This is the handle of a folding grappling hook, and the place where its rope is tied. The user turns it with one wet hand, at about 1.5 N·m, to lock and release the claws through the shaft. The shaft has a 10 mm shank that ends in a square shoulder, followed by an M8 × 1.25 stud 14 mm long. Its hole for a cross pin is drilled together with the handle's, once the two are tightened. It must stay tight in the handle for good. Ropes of 8 to 10 mm are tied on directly and pull with up to 800 N, at up to 33° from the shaft. The hook is thrown on stone and dragged through water and mud, and 3,000 are made a year.

A wet hand needs girth and bite, so the grip is a 304 bar 25 mm across and 60 mm long, with a diamond knurl about 0.35 mm deep. It is turned and knurled first, then milled and drilled.

The rope passes through a 12 mm eye between flats 16 mm apart. Behind it, 6.5 mm of metal remains on the axis. The end is rounded to 7 mm. The rope bends over the eye's rims and over the edges where the flats meet the end. On rims broken by only 0.3 mm, and on edges left sharp from milling, it could chafe through under load. So both are rounded to 2 mm, and the flats' edges keep this radius up their sides. Beside the eye, 0.6 mm of flat remains between the two roundings.

An oblique pull would bend the stud. So the shank enters a socket 14 mm deep and 10.1 mm across, which takes the bending, and the shoulder tightens on its floor. Below are 16 mm of thread, and the drill goes 4 mm deeper to give the tap room. A 3 mm spring pin crosses socket and shank 5 mm above the shoulder, so the grip cannot unscrew. Its hole is blind and stops 3 mm short of the far side.

CAD program (CadQuery, mm):

```python
"""Grip."""

from math import cos, pi, radians, sin, tan
import cadquery as cq

THREAD = 8
TAP_DRILL = 6.8
DRILL_POINT = 140
EDGE = 0.5  # chamfer on turned edges
GUIDE_D = 10.1  # bore of the socket, which bears on the shank and keeps most bending off the stud
CROSS_D = 3
GRIP_D, GRIP_L, NOSE_R = 25, 60, 7
FLATS, FLAT_L = 16, 25
KNURL_TEETH, DIAMOND_L = 68, 2  # diamond knurl of 1 mm pitch, at 30 degrees
KNURL_CREST, KNURL_ROOT = GRIP_D - 0.04, GRIP_D - 0.75
EYE_D, EYE_Z = 12, 12.5
ROPE_R = 2  # on the eye's rims and the flats' edges, over which the rope bends
SOCKET_L, GRIP_TAPPED, GRIP_DRILLED = 14, 30, 34  # the shaft's shoulder is tightened on the socket's floor
GRIP_PIN_Z, GRIP_PIN_DEPTH = 51, 22


def drill_point(d, angle=DRILL_POINT):
    """Height of the cone that a drill leaves."""
    return d / 2 / tan(radians(angle / 2))


def knurled_bar():
    """A bar covered in pyramids. Crests and roots alternate like a chessboard, half a diamond apart."""
    def node(i, j):
        d = KNURL_CREST if (i + j) % 2 else KNURL_ROOT
        return cq.Vector(
            d / 2 * cos(pi * i / KNURL_TEETH), d / 2 * sin(pi * i / KNURL_TEETH), j * DIAMOND_L / 2
        )

    around, rows = range(2 * KNURL_TEETH), 2 * GRIP_L // DIAMOND_L
    faces = [[node(i, j) for i in around] for j in (0, rows)]
    for j in range(rows):
        for i in around:
            crest, root = (i, i + 1) if (i + j) % 2 else (i + 1, i)
            groove = [node(root, j), node(crest, j + 1)]
            faces += [[*groove, node(crest, j)], [*groove, node(root, j + 1)]]
    shell = cq.Shell.makeShell(
        [cq.Face.makeFromWires(cq.Wire.makePolygon(corners, close=True)) for corners in faces]
    )
    return cq.Solid.makeSolid(shell)


knurl = cq.Workplane(obj=knurled_bar())

flats = (
    cq.Workplane("XY")
    .polarArray(FLATS / 2, 0, 360, 2)
    .box(GRIP_D, GRIP_D, FLAT_L, centered=(False, True, False))
)
eye = cq.Workplane("YZ", origin=(-GRIP_D / 2, 0, EYE_Z)).circle(EYE_D / 2).extrude(GRIP_D)
drilled_z = GRIP_L - GRIP_DRILLED
bore = (
    cq.Workplane("XZ")
    .polyline([
        (0, GRIP_L),
        (GUIDE_D / 2, GRIP_L),
        (GUIDE_D / 2, GRIP_L - SOCKET_L),
        (THREAD / 2, GRIP_L - SOCKET_L),
        (THREAD / 2, GRIP_L - GRIP_TAPPED),
        (TAP_DRILL / 2, GRIP_L - GRIP_TAPPED),
        (TAP_DRILL / 2, drilled_z),
        (0, drilled_z - drill_point(TAP_DRILL)),
    ])
    .close()
    .revolve(360, (0, 0, 0), (0, 1, 0))
)
pin_hole = (
    cq.Workplane("YZ", origin=(GRIP_D / 2, 0, GRIP_PIN_Z))
    .circle(CROSS_D / 2)
    .extrude(-GRIP_PIN_DEPTH)
)

grip = (
    cq.Workplane("XY")
    # a quarter turn keeps the seam of the round faces clear of the flats
    .transformed(rotate=(0, 0, 90))
    .circle(GRIP_D / 2)
    .extrude(FLAT_L)
    .faces("<Z").edges().fillet(NOSE_R)
    .cut(flats)
    # edges of the flats, around the nose and up the sides
    .faces("|X").edges("not >Z").fillet(ROPE_R)
    # the rest of the bar, above the flats
    .faces(">Z").workplane().circle(GRIP_D / 2).extrude(GRIP_L - FLAT_L)
    .faces(">Z").edges().chamfer(EDGE)
    .cut(eye)
    # rims of the eye, on both flats
    .edges("%CIRCLE")
    .edges(cq.selectors.BoxSelector((-FLATS, -1, EYE_Z - 1), (FLATS, 1, EYE_Z + 1)))
    .fillet(ROPE_R)
    .cut(bore)
    .cut(pin_hole)
    .intersect(knurl)
)

result = grip
```
